Small trolleys run inside a rail on pairs of wheels. Each pair needs an axle through the trolley's body, a 10 mm plate with a reamed 12 mm hole. Some bodies are stainless steel and some are plastic, and the axle must stay put in both without turning.

Measured from the plate's mid-plane, a ball bearing of 10 × 26 × 8 mm sits on each side with its inner end face at 9.5 mm. The bearings must not creep in or out, yet a worn wheel has to come off in the workshop. Around the axle the rail's walls are at least 47 mm apart. The worst load is 175 N on each wheel. Air is damp. Make it one design for all trolleys: four per crane, 240 a year.

A bearing with a 10 mm bore and a plate with a 12 mm hole give the shape: a thick middle with a shoulder at 9.5 mm on each side, against which the bearings stop.

The middle is knurled to 12.04 mm and pressed into the 12 mm hole, so it can't turn and needs no screw. The seats are 10.01 mm, a light press for the inner rings. Outside each bearing, at 17.5 mm, a groove 1.1 mm wide and 9.6 mm across takes a standard circlip, which comes off when a wheel is changed. The ends stop at 20 mm, leaving at least 3.5 mm to each wall.

Strength is no issue: 175 N acting 8.5 mm from the plate's face bends a 12 mm section to about 9 MPa. I turn it from 304 bar, one end after the other, with chamfers to lead in the plate and the bearings.

The model, in CadQuery:

```python
"""Axle. Its middle is knurled, and pressed into the plate."""

import cadquery as cq

WHEEL_Y = 6.5
WHEEL_LIP = 3
WHEEL_BEARING = (10, 26, 8)  # 6000-2RS
AXLE_D, AXLE_L, AXLE_GROOVE_D, AXLE_GROOVE_W = 12, 40, 9.6, 1.1  # groove for a DIN 471 circlip


def half_section(outside):
    """The section of a round piece from its contour, a list of (diameter, z) in one direction."""
    points = [(d / 2, z) for d, z in outside]
    return cq.Workplane("XZ").polyline([(0, outside[0][1]), *points, (0, outside[-1][1])]).close()


AXLE_SHOULDER = WHEEL_Y + WHEEL_LIP
AXLE_GROOVE_AT = AXLE_SHOULDER + WHEEL_BEARING[2]
AXLE_SEAT_D, AXLE_PRESS_D = WHEEL_BEARING[0] + 0.01, AXLE_D + 0.04
AXLE_END = [(AXLE_SEAT_D - 0.6, AXLE_L / 2), (AXLE_SEAT_D, AXLE_L / 2 - 0.3), (AXLE_SEAT_D, AXLE_GROOVE_AT + AXLE_GROOVE_W), (AXLE_GROOVE_D, AXLE_GROOVE_AT + AXLE_GROOVE_W),
            (AXLE_GROOVE_D, AXLE_GROOVE_AT), (AXLE_SEAT_D, AXLE_GROOVE_AT), (AXLE_SEAT_D, AXLE_SHOULDER), (AXLE_PRESS_D - 0.6, AXLE_SHOULDER), (AXLE_PRESS_D, AXLE_SHOULDER - 0.6)]

axle = half_section(AXLE_END + [(d, -z) for d, z in AXLE_END[::-1]]).revolve(360, (0, 0), (0, 1))

result = axle
```
